The roller of a solar-panel washing brush needs a core under its bristles.

- A bought coil brush with a bore of 25 mm and a stainless back slides over the core from one end.
- Measured from the core's middle, the coil's end tabs lie at 271 mm to each side. Seen along the axis from either end, the far tab stands 50 degrees anticlockwise from the near one. One M4 screw through each tab must pass the core into a hub inside it.
- The hubs' collars bear on the core's end faces, 552 mm apart. Their spigots will be turned to suit the bore.
- Torque: 2.4 N m at a stall, which may all pass through one tab screw.
- Bristle load: about 30 N, spread along the length. Sag should stay far below the 4 mm by which the bristles press on the glass.
- Always wet in use, with water trapped under the coil.
- 200 a year.

Water stays trapped under the coil's stainless back, so the core is stainless too: no second metal corrodes under the coil, and there is no coating to rub through. It is a stock 304 tube, 25 mm outside with a 1.2 mm wall, sawn to 552 mm and drilled.

The thin wall is stiff enough. With 30 N spread over its length and a second moment of 6,370 mm⁴, the tube sags about 0.05 mm, against 4 mm of bristle press.

Each end has one 4.2 mm hole, 271 mm from the middle and through one wall only. The holes are snug because the screws carry the drive. A stall puts 2.4/0.0125 = 192 N on one screw, or 40 MPa on the 4 x 1.2 mm of wall behind it. The bore stays as drawn, since the hubs are turned to fit it.

The model, in build123d:

```python
"""Core."""

from build123d import *

CORE_D, CORE_WALL, CORE_L = 25, 1.2, 552
TAB_X = 271
TAB_ANGLE = 25
SNUG_M4 = 4.2
X, Y, Z = Vector(1, 0, 0), Vector(0, 1, 0), Vector(0, 0, 1)
ON_BASE = (Align.CENTER, Align.CENTER, Align.MIN)
CUT = Mode.SUBTRACT


def at(point, up=Z, across=None):
    """The place at a point, with its z along up and its x along across."""
    return Location(Plane(origin=point, z_dir=up, x_dir=across))


def rod(d, start, way, length, mode=Mode.ADD):
    with Locations(at(start, way)):
        Cylinder(d / 2, length, align=ON_BASE, mode=mode)


def tab_way(end):
    """The way out through the screw of the coil's left (-1) or right (1) tab, in the roller's own frame."""
    return Y.rotate(Axis.X, -end * TAB_ANGLE)


with BuildPart() as core:
    rod(CORE_D, (-CORE_L / 2, 0, 0), X, CORE_L)
    rod(CORE_D - 2 * CORE_WALL, (-CORE_L / 2, 0, 0), X, CORE_L, CUT)
    for end in (-1, 1):
        rod(SNUG_M4, (end * TAB_X, 0, 0), tab_way(end), CORE_D, CUT)

result = core.part
```
